When our underwater vehicle is hoisted, its whole weight passes through two crossbeams in the top frame. A straight lift is 45 kN, half of it on each beam. When the pull leans 10° toward the bow, stays on the lifting post raise that to about 40 kN a beam.

Take the datum at the beam's middle, level with the top of the frame. Side rails of 50 mm square 6061 box run past both ends, their inner faces 563 mm to each side and their tops at datum level. A lifting plate lies on top and pulls through two vertical M12 bolts, 70 mm to each side.

Two tether clamps sit on the rear beam's aft face, 25 mm behind its bolts. Each has two M10 bolts, 22.5 mm to each side, at 25 and 75 mm below the top. The rear beam's aft face also carries thruster pads, welded on from 145 to 325 mm to each side, so keep it flat.

No closed air spaces: it dives to 1,800 m. 24 a year, all interchangeable.

In a straight lift each bolt pulls 11.25 kN at 493 mm from the rail, so the middle of the beam sees 5.5 kN·m. Box of 50 × 50 × 10 mm would reach 306 MPa, beyond the yield of 6061-T6. At 100 mm deep, with the same width and wall, the section less its bolt holes has 46,800 mm³ and bears 119 MPa, or about 210 MPa when the pull leans toward the bow.

Welding the thruster pads on would make the rear beam too weak. The welds soften the metal to a yield of about 115 MPa, and at their inner edge, 145 mm from the middle, the leaning pull puts 145 MPa on it. So four M10 × 25 countersunk screws hold each pad instead, in threads through the aft wall 195 and 275 mm to each side, at 25 and 75 mm below the top. At the inner threads the section has 55,200 mm³ left and bears 133 MPa, in metal that keeps its full yield.

The pads' designer is asked to drop the welds and to put four countersunk 11 mm holes in each 12 mm pad to match. The faces between pad and beam stay bare when they are anodised, since the thrusters are earthed through them.

The beam is sawn from 6061-T6 box to 1,126 mm and welded between the rails. Extra depth hangs below the frame, so the top stays level.

The 10 mm wall holds a full diameter of M10 thread, and the clamps and pads need no nuts inside the box. The M12 bolts run through the full depth in 13.5 mm holes. Two 14 mm holes in the underside, 60 mm from the ends, let the sea in. An 8 mm vent through the top wall above each of them lets the air out. Without the vents, about 1.4 litres would stay above the level of the rails' undersides in the rear beam, where bolts and screws fill the threads, and their lift would be lost as the vehicle dives. Both beams get the clamps' and the pads' threads, so there is only one part to make.

CAD program (CadQuery, mm):

```python
"""Lift beam. The origin is at mid-depth, 50 mm below the brief's datum; X points aft, Y to starboard, Z up."""

import cadquery as cq


def grid(xs, ys):
    return [(x, y) for x in xs for y in ys]


def square(pitch):
    return grid((-pitch / 2, pitch / 2), (-pitch / 2, pitch / 2))


PORT, STARBOARD = SIDES = (-1, 1)
CLEAR = {3: 3.4, 4: 4.5, 5: 5.5, 6: 6.6, 8: 9, 10: 11, 12: 13.5, 16: 17.5}  # ISO 273, medium
FRAME_Y = 613
BEAM = 50
BEAM_WALL = 10
LIFT_BEAM_H = 100
INNER_Y = FRAME_Y - BEAM
LIFT_BEAM_PITCH = 140
LIFT_BOLTS = square(LIFT_BEAM_PITCH)
TETHER_CLAMP_BOLTS = [(-22.5, 0), (22.5, 0)]
TETHER_CLAMPS_Z = (-25, 25)
THRUSTER_PAD_SCREWS = grid((195, 275), (-25, 25))  # welds would soften the beam here

TOP = cq.Workplane("XY", origin=(0, 0, LIFT_BEAM_H / 2))
BOTTOM_WALL = cq.Workplane("XY", origin=(0, 0, -LIFT_BEAM_H / 2 + BEAM_WALL))
AFT = cq.Workplane("YZ", origin=(BEAM / 2, 0, 0))

bore = (
    cq.Workplane("XZ")
    .rect(BEAM - 2 * BEAM_WALL, LIFT_BEAM_H - 2 * BEAM_WALL)
    .extrude(INNER_Y, both=True)
)

flood_points = [(0, s * (INNER_Y - 60)) for s in SIDES]

beam = (
    cq.Workplane("XZ")
    .rect(BEAM, LIFT_BEAM_H)
    .extrude(INNER_Y, both=True)
    .edges("|Y")
    .fillet(2)
    .cut(bore)
    .copyWorkplane(TOP)
    .pushPoints([(0, y) for x, y in LIFT_BOLTS if x > 0])
    .hole(CLEAR[12], LIFT_BEAM_H)
    .copyWorkplane(AFT)
    .pushPoints([(y, z) for y, _ in TETHER_CLAMP_BOLTS for z in TETHER_CLAMPS_Z])
    .hole(10, BEAM_WALL)
    .copyWorkplane(AFT)
    .pushPoints([(s * y, z) for s in SIDES for y, z in THRUSTER_PAD_SCREWS])
    .hole(10, BEAM_WALL)
    .copyWorkplane(BOTTOM_WALL)
    .pushPoints(flood_points)
    .hole(14, BEAM_WALL)  # these let the sea in
    .copyWorkplane(TOP)
    .pushPoints(flood_points)
    .hole(8, BEAM_WALL)  # and these let the air out
)

result = beam
```
